Each of a cleaning robot's two side brushes hangs under the case, while its belt pulley sits high inside. This part joins them.

Heights are from the floor, on the brush's axis.

- Lower bearing: 7.2 mm bore, z = 10 to 14.85. Its top face carries the part's weight.
- Upper bearing: 7.2 mm bore, z = 48 to 51.
- A fixed face at z = 17 keeps the part from rising. The space between 14.85 and 17 is 13 mm wide.
- Brush and pulley have hexagonal sockets, 5.15 across flats, opening at z = 9.4 and 51.5. After 3.4 mm each widens to a round of 7.2. The brush's socket is 6 mm deep; the pulley's is open at the top.
- Both go on by a push. The owner pulls the brush off by hand.
- 147 rpm, 5 mN m, dry, with dust and hair.
- 200,000 a year. The case's deck is at z = 61.7.

The bearings call for a 7 mm shaft with 0.2 mm of play. Acetal runs dry in them and springs well enough for snap ends.

A collar of 12 mm, between z = 15 and 16.85, sits in the space under the fixed face. It carries the weight and leaves 0.3 mm of end play.

Each end is a hexagon, 5 mm across flats and 5.6 mm long, that takes the torque. A slot 1.2 mm wide splits it into two prongs with 0.4 mm barbs, which spring out where the socket widens. The slots are 11 mm long and run on into the shaft, so the prongs bend over more than the hexagon's length. The barbs slope at 25 degrees to go on and 35 to come off, so the brush pulls off by hand.

It is moulded lying down. Barbs, slots and hexagons then all release without slides. Two more slots, 2.4 mm wide, core the thick middle.

CAD program (CadQuery, mm):

```python
"""Brush spindle."""

from math import cos, radians, tan
import cadquery as cq

DRAFT = 1
RUN = 0.2
LEAD_IN = 0.3
COVER_Z = 50.5
COVER_T = 1.8
END_PLAY = 0.15
HUB_TOP_Z = 9.4
HEX_AF, SPINDLE_D, COLLAR_D, COLLAR_Z, TOWER_Z = 5, 7, 12, 15, 17
PRONG_L = 5.6
PRONG_CATCH = 3.4
PRONG_BARB = 0.4
PRONG_SLOT = 1.2
PRONG_SLOT_L = 11
PULLEY_Z = COVER_Z + COVER_T + RUN


def turned(points):
    """A profile of radii and heights, revolved about z."""
    return cq.Workplane("XZ").polyline(points).close().revolve(360, (0, 0, 0), (0, 1, 0))


SPINDLE_TOP = PULLEY_Z - 1


def spindle_end():
    """A hexagon on z = 0 with a barb on two flats: 25 degrees to go on, 35 to come off."""
    flat = HEX_AF / 2
    crest = PRONG_CATCH + PRONG_BARB / tan(radians(35))
    side = [(flat - LEAD_IN, PRONG_CATCH - LEAD_IN), (flat, PRONG_CATCH), (flat + PRONG_BARB, crest), (flat + PRONG_BARB, crest + 0.15), (flat - LEAD_IN, PRONG_L)]
    barbs = cq.Workplane("YZ").polyline(side + [(-y, z) for y, z in side[::-1]]).close().extrude(1.2, both=True)
    return (
        cq.Workplane("XY")
        .polygon(6, HEX_AF / cos(radians(30)))
        .extrude(PRONG_L)
        .faces(">Z")
        .edges()
        .chamfer(LEAD_IN)
        .union(barbs)
    )


def spindle_slot(width, z0, z1):
    """Right through along x, with draft from the middle."""
    return (
        cq.Workplane("YZ", origin=(0, 0, (z0 + z1) / 2))
        .slot2D(z1 - z0, width, 90)
        .extrude(SPINDLE_D, both=True, taper=-DRAFT)
    )


r, foot, top, middle = SPINDLE_D / 2, HUB_TOP_Z - PRONG_L, SPINDLE_TOP + PRONG_L, (COLLAR_Z + SPINDLE_TOP - 4) / 2
spindle = (
    turned([(0, HUB_TOP_Z), (r - 0.2, HUB_TOP_Z), (r, HUB_TOP_Z + LEAD_IN), (r, COLLAR_Z), (COLLAR_D / 2, COLLAR_Z + 0.03), (COLLAR_D / 2, TOWER_Z - END_PLAY - 0.03), (r, TOWER_Z - END_PLAY),
            (r, SPINDLE_TOP - LEAD_IN), (r - 0.2, SPINDLE_TOP), (0, SPINDLE_TOP)])
    .union(spindle_end().translate((0, 0, SPINDLE_TOP)))
    .union(spindle_end().rotate((0, 0, 0), (1, 0, 0), 180).translate((0, 0, HUB_TOP_Z)))
)
# Slots that make two prongs of each end, and coring between them
for width, z0, z1 in ((PRONG_SLOT, foot - 1, foot + PRONG_SLOT_L), (PRONG_SLOT, top - PRONG_SLOT_L, top + 1), (2.4, TOWER_Z + 0.5, middle - 1), (2.4, middle + 1, top - PRONG_SLOT_L - 2)):
    spindle = spindle.cut(spindle_slot(width, z0, z1))

result = spindle
```
